- Tells a slotted optical switch that a carriage has reached home.
- Datum: the slot's middle plane, with the carriage at home; heights from the carriage's top face.
- The slot is 6 mm wide. It opens 21 mm below the carriage's top and its floor is 27 mm below.
- The carriage's end is at least 6 mm from the switch's middle, along the travel. It has M3 threads 24 and 32 mm from the switch's middle, 6.5 mm to one side of the slot's plane.
- On the other side a guide block's flank runs as near as 1 mm to that plane.
- No load but its own inertia; 600 mm/s.
- Indoors, beside greased rails. 600 pieces a year.

A thin blade has to hang past the carriage's end, so I cut and fold it in one piece from 1 mm DC01 and zinc it. The thickness follows from the guide block: half of 1 mm leaves 0.5 mm beside its flank, and in the slot the blade has 2.5 mm on each side.

The blade reaches 25 mm below the carriage's top, so it enters the slot by 4 mm and stays 2 mm off the floor. It is 10 mm wide along the travel, which keeps it 1 mm clear of the carriage's end. A flat strip runs back over the carriage to two 3.4 mm holes, so the whole flag is 42 mm long. The strip starts clear of the bend, so the fold is only as wide as the blade.

The part in build123d (millimetres):

```python
"""Flag."""

import math
from build123d import *

def grid(us, vs):
    return [(u, v) for v in vs for u in us]


UP = (0, 0, 1)
CLEAR = {3: 3.4, 4: 4.5, 5: 5.5, 6: 6.6, 8: 9}  # ISO 273, medium
THIN_T = 1
BEND_R = 1.5
CARRIAGE_TOP = 24
CHANNEL_D = 8
FLAG_L, FLAG_W, FLAG_BLADE, FLAG_GAP, FLAG_SCREWS = 42, 11, 10, 7, grid((24, 32), [6.5])


def on(way, level, points):
    """Places on the face that looks toward way; a point gives the two other coordinates in their order."""
    k = [abs(c) for c in way].index(1)
    return [Plane((*p[:k], level, *p[k:]), z_dir=way).location for p in points]


def drill(places, d, depth):
    with Locations(*places):
        Hole(d / 2, depth)


def block(xs, ys, zs, mode=Mode.ADD):
    with Locations((min(xs), min(ys), min(zs))):
        Box(*(abs(b - a) for a, b in (xs, ys, zs)), align=Align.MIN, mode=mode)


def corners_at(sketch, points):
    return [v for v in sketch.vertices() if any(math.dist((v.X, v.Y), tuple(p)[:2]) < 0.01 for p in points)]


def folded(plane, t, *corners):
    """Section of a sheet with square bends; the corners run anticlockwise along its outside."""
    outer = [Vector(p) for p in corners]
    steps = [Vector(0, 0, t).cross((b - a).normalized()) for a, b in zip(outer, outer[1:])]
    inner = [p + a + b for p, a, b in zip(outer, [Vector(), *steps], [*steps, Vector()])]
    with BuildSketch(plane) as sketch:
        Polygon(*outer, *inner[::-1], align=None)
        fillet(corners_at(sketch, outer[1:-1]), max(BEND_R, t) + t)
        fillet(corners_at(sketch, inner[1:-1]), max(BEND_R, t))
    return sketch.sketch


floor = -CHANNEL_D

low = floor + FLAG_GAP - CARRIAGE_TOP
with BuildPart() as flag:
    extrude(folded(Plane.YZ, THIN_T, (FLAG_W, THIN_T), (-THIN_T / 2, THIN_T), (-THIN_T / 2, low)), FLAG_BLADE / 2, both=True)
    block((0, FLAG_L - FLAG_BLADE / 2), (BEND_R + THIN_T / 2, FLAG_W), (0, THIN_T))
    drill(on(UP, THIN_T, FLAG_SCREWS), CLEAR[3], THIN_T)

result = flag.part
```
